Behind the crown of an open-backed robot head, users may hang a light cover of their own. This part holds its upper edge.

Datum: midway between two M3 nuts, 14 mm apart across the head, in the flat top of a metal strap 32 mm wide.

- The strap's top runs level from 6 mm in front of the datum to 48 mm behind it, then falls away at 41°.
- The skull's edge is clamped on top by the same two screws and ends 10 mm behind the datum.
- The cover's edge is up to 4 mm thick and hooks in from behind.
- An M3 screw with a nut, 39 mm behind the datum and 8 mm to the right, locks the cover.
- Cover: 0.3 kg; allow for a 30 N tug.
- It stays in view and is touched often.
- 6 a year.

A springy leaf of bent sheet is enough: the cover's edge slips under it and the leaf keeps it down. Stainless steel stays bright under fingers without paint.

The front lies flat under the skull's edge, with two 3.4 mm holes for the shared screws. Behind the skull the leaf rises, and runs level with 6.25 mm free above the strap. That takes the cover's edge, as far in as the nut under the 3.4 mm hole for the locking screw. The nut is 2.4 mm high and leaves 3.85 mm above the strap, 0.15 mm too little for a 4 mm edge to pass, so the screw locks the cover by a tab on top of the leaf. Whoever makes the cover is asked for that tab: 10 mm wide, at most 1 mm thick, with a 3.4 mm hole under the screw's head, and pliable, so that it folds down onto the leaf once the edge is in. Tab, leaf and nut take 1 + 1.5 + 2.4 = 4.9 mm of an M3 × 5 screw. The last 9 mm slope down again behind the strap's bend, leaving about 4.2 mm at the narrowest, over that bend, to slip a 4 mm edge through.

At 1.5 mm thick and 28 mm wide, a 30 N tug at the tip, 46 mm behind the skull's edge, gives 30 × 46 / (28 × 1.5² / 6) = 131 MPa, well under the steel's yield. The sheet is cut by laser with its holes and bent three times to a 2 mm inside radius, which needs no special tool. Square corners and raw edges at the free end could cut the fingers that touch it, so its two corners are rounded to 3 mm, and all edges are deburred before the sheet is bent.

CAD program (FreeCAD, mm):

```python
"""Crown catch. X points forward, Y to the left and Z up; the datum, on the strap's top face, is at (10, 0, 214)."""

import math

import FreeCAD as App
import Part
from FreeCAD import Vector

SIDES = {1: "left", -1: "right"}
Z = Vector(0, 0, 1)
BEND_R = 2
CROWN_SCREW_X = 10
CROWN_SCREW_Y = 7
CATCH_W, CATCH_T, CATCH = 28, 1.5, [(16, 214.75), (-4, 214.75), (-14, 221), (-37, 221), (-46, 214.5)]
CATCH_SCREW = (-29, -8)
CATCH_CORNER_R = 3  # at the free end, which fingers touch; all edges are deburred too


def bore(at, way, d, length):
    return Part.makeCylinder(d / 2, length, Vector(*at), way)


def bent_line(points):
    """Straight lines joined by arcs; each arc takes three points."""
    edges = []
    for i in range(0, len(points) - 1, 3):
        edges.append(Part.LineSegment(points[i], points[i + 1]).toShape())
        if i + 3 < len(points):
            edges.append(Part.Arc(*points[i + 1:i + 4]).toShape())
    return edges


def strip(path, thickness, radius, width):
    """Sheet that is bent along a middle line in XZ."""
    r = radius + thickness / 2
    points = [Vector(x, -width / 2, z) for x, z in path]
    ways = [(q - p).normalize() for p, q in zip(points, points[1:])]
    normals = [Vector(0, 1, 0).cross(way) for way in ways]

    # points of the middle line, each with the sheet's normal there
    middle = [(points[0], normals[0])]
    for p, a, b, m, n in zip(points[1:], ways, ways[1:], normals, normals[1:]):
        half = a.getAngle(b) / 2
        reach = r * math.tan(half)
        inward = (b - a).normalize()
        middle += [
            (p - a * reach, m),
            (p + inward * (r / math.cos(half) - r), (m + n).normalize()),
            (p + b * reach, n),
        ]
    middle.append((points[-1], normals[-1]))

    one = [p + n * (thickness / 2) for p, n in middle]
    other = [p - n * (thickness / 2) for p, n in reversed(middle)]
    side = Part.Wire(
        bent_line(one)
        + [Part.LineSegment(one[-1], other[0]).toShape()]
        + bent_line(other)
        + [Part.LineSegment(other[-1], one[0]).toShape()]
    )
    return Part.Face(side).extrude(Vector(0, width, 0))


catch = strip(CATCH, CATCH_T, BEND_R, CATCH_W)
for side in SIDES:
    catch = catch.cut(bore((CROWN_SCREW_X, side * CROWN_SCREW_Y, CATCH[0][1] - CATCH_T / 2), Z, 3.4, CATCH_T))
catch = catch.cut(bore((*CATCH_SCREW, CATCH[2][1] - CATCH_T / 2), Z, 3.4, CATCH_T))
free_end = min(catch.Faces, key=lambda f: f.CenterOfMass.x)
catch = catch.makeFillet(CATCH_CORNER_R, sorted(free_end.Edges, key=lambda e: e.Length)[:2])

result = catch
Part.show(result)
```
